This is the upper pin of a lift actuator in a floor robot. It rides up and down in two slotted walls while the tool follows the floor, and carries the load when the tool is lifted.

Measure from the pin's middle. The walls are 4 mm thick with outer faces at 26 mm either side, and their slots are 10.4 mm wide. Between them sits the actuator's eye, 43 mm wide with a 10.05 mm bore. Two tension springs of 1.4 mm wire hook onto the pin at 33.3 mm either side. Each pulls up to about 41 N, and the hooks must not wander.

The actuator pulls up to 1,000 N. The pin must not work its way out, and must go in from the side and come out again for service. Damp surroundings. 3,000 a year.

I start with bending. Each wall holds 500 N at 24 mm from the middle, and the eye spreads the load over its width. The moment is 500 × (24 − 10.75) = 6.6 N·m, and a 9.9 mm bar sees about 70 MPa. That diameter also slides in the eye and the slots.

The pin is turned from stainless 304, 74.4 mm long, with no head. Two grooves at each end do the rest. The inner ones start at 26.4 mm, 0.4 mm outside the walls, and are 1.1 mm wide with an 8 mm root, for standard E-clips. So the pin slides freely but cannot leave, and comes out once the springs and one clip are off.

The outer grooves are 1.8 mm wide and centred at 33.3 mm. They keep the 1.4 mm spring hooks in place. Both have the same root diameter. Three millimetres of pin remain outside them, with chamfered ends for threading the pin through.

CAD program (FreeCAD, mm):

```python
"""Tower pin."""

import FreeCAD as App
import Part
from FreeCAD import Vector

PIN_D = 10
PIN_PLAY = 0.1
SPRING_X = 33.3
POST_W = 52


def turned(profile):
    """Revolves a profile of (diameter, z) about the z axis."""
    points = [Vector(d / 2, 0, z) for d, z in profile]
    face = Part.Face(Part.makePolygon(points + points[:1]))
    return face.revolve(Vector(0, 0, 0), Vector(0, 0, 1), 360)


TOWER_GRIP = POST_W / 2 + 0.4
CLIP_GROOVE = (8, 1.1)
TOWER_GROOVES = [(TOWER_GRIP, CLIP_GROOVE[1]), (SPRING_X - 0.9, 1.8)]


def pin_profile(grooves):
    d, root, end = PIN_D - PIN_PLAY, CLIP_GROOVE[0], sum(grooves[-1]) + 3
    half = [corner for z, width in grooves for corner in ((d, z), (root, z), (root, z + width), (d, z + width))] + [(d, end - 0.5), (d - 1, end), (0, end)]
    return [(a, -z) for a, z in half[::-1]] + half


profile = pin_profile(TOWER_GROOVES)

piece = turned(profile)

result = piece
Part.show(result)
```
